Two skids under each mower deck, 600 a year, carry it over humps before its wall can dig in, mostly going forward but also in reverse, and one of them may have to bear the machine's whole 1200 N on abrasive ground. Taking widths from the machine's middle, lengths ahead of the blade's axis and heights from the wall's lower edge, the wall's inner face is at width 272 mm, its front end is 350 mm ahead and its round rear reaches 275 mm behind, a front bar has its rear face 330 mm ahead and its underside 31 mm up, and a guard ring of 275 mm radius hangs round the blade down to the wall's edge. At the lowest cut that edge is 16 mm above the ground.

A strip of 4 mm S235, 30 mm wide, is cut by laser and turned up at both ends by 30 degrees. It lies against the wall's inner face, where it can be welded along its outer edge.

The sole is 2 mm below the wall, so it touches first and still leaves 14 mm at the lowest cut. The front ramp rises to the level of the bar's underside and ends 4 mm behind the bar. A hump that slips under the bar therefore meets a slope, not an edge, when it comes to the skid. The 30 mm heel does the same in reverse.

Going forward, the wall still comes to the hump first, as the lower edge of its square front corner leads the ramp by 78 mm. Until that corner is cut, the skid does not keep the wall from digging in. The wall's designer is therefore asked to cut it away before the deck is made: from the lower edge 269 mm ahead, up at 30 degrees to 31 mm, then level to the front end. The ramp then leads the cut edge by 3 mm, and 2 mm of its 4 mm thickness still lies against the wall for the weld.

In reverse, the need is not met. The wall's round rear leads the heel by 429 mm, and no change to this skid can mend that. It would take a ramp behind the round rear, which is a third skid where the brief has two. The lead engineer must choose whether to add one or to live with the miss. Until a ramp is there, the deck must be raised to its highest cut, where the wall's edge is 66 mm above the ground, before the machine backs over humps. A hump higher than that still catches the wall, and must not be backed over.

The heel ends 154 mm ahead of the axis. Its inner corner is then 287 mm from the axis, 12 mm outside the guard ring.

With 1200 N on the inner edge, 30 mm from the weld, the 82 mm flat of the sole sees 165 MPa, below the 235 MPa yield.

CAD program (CadQuery, mm):

```python
"""Deck skid. It runs down from behind the bar, to carry the deck over humps.
x runs across from the strip's own middle, which lies 257 from the machine's; y runs to the rear from the blade's axis; z runs up from the ground at the highest cut, where the wall's lower edge is at 66."""

import math
import cadquery as cq

EAR = 4
BEND_R = 2 * EAR  # inside
BAR_W, BAR_H = 20, 30  # front bar
DECK_T = 3
DECK_TOP = 130
DECK_FRONT = -350
CUTTER_Y = 0  # the blade and the guard ring round it stand well behind the bar
SKID_W, SKID_LOW, SKID_RAMP, SKID_END = 30, 64, 30, CUTTER_Y - 150


def tan(degrees):
    return math.tan(math.radians(degrees))


def polar(radius, degrees, centre=(0, 0)):
    return centre[0] + radius * math.cos(math.radians(degrees)), centre[1] + radius * math.sin(math.radians(degrees))


DECK_UNDER = DECK_TOP - DECK_T

# (y, z) corners of the strip's underside
nose = (DECK_FRONT + BAR_W + EAR, DECK_UNDER - BAR_H)
knee = (nose[0] + (nose[1] - SKID_LOW) / tan(SKID_RAMP), SKID_LOW)
heel = (SKID_END - SKID_W, SKID_LOW)
tip = polar(SKID_W, SKID_RAMP, heel)
inset = EAR * tan(SKID_RAMP / 2)  # the upper corners lie this much nearer each other

skid = (
    cq.Workplane("YZ")
    .polyline([
        nose, knee, heel, tip,
        polar(EAR, 90 + SKID_RAMP, tip),
        (heel[0] - inset, SKID_LOW + EAR),
        (knee[0] + inset, SKID_LOW + EAR),
        polar(EAR, 90 - SKID_RAMP, nose),
    ])
    .close()
    .extrude(SKID_W / 2, both=True)
)
# bends, inside and outside
skid = skid.edges("|X").edges(">>Z[1]").fillet(BEND_R)
skid = skid.edges("|X").edges("<Z").fillet(BEND_R + EAR)

result = skid
```
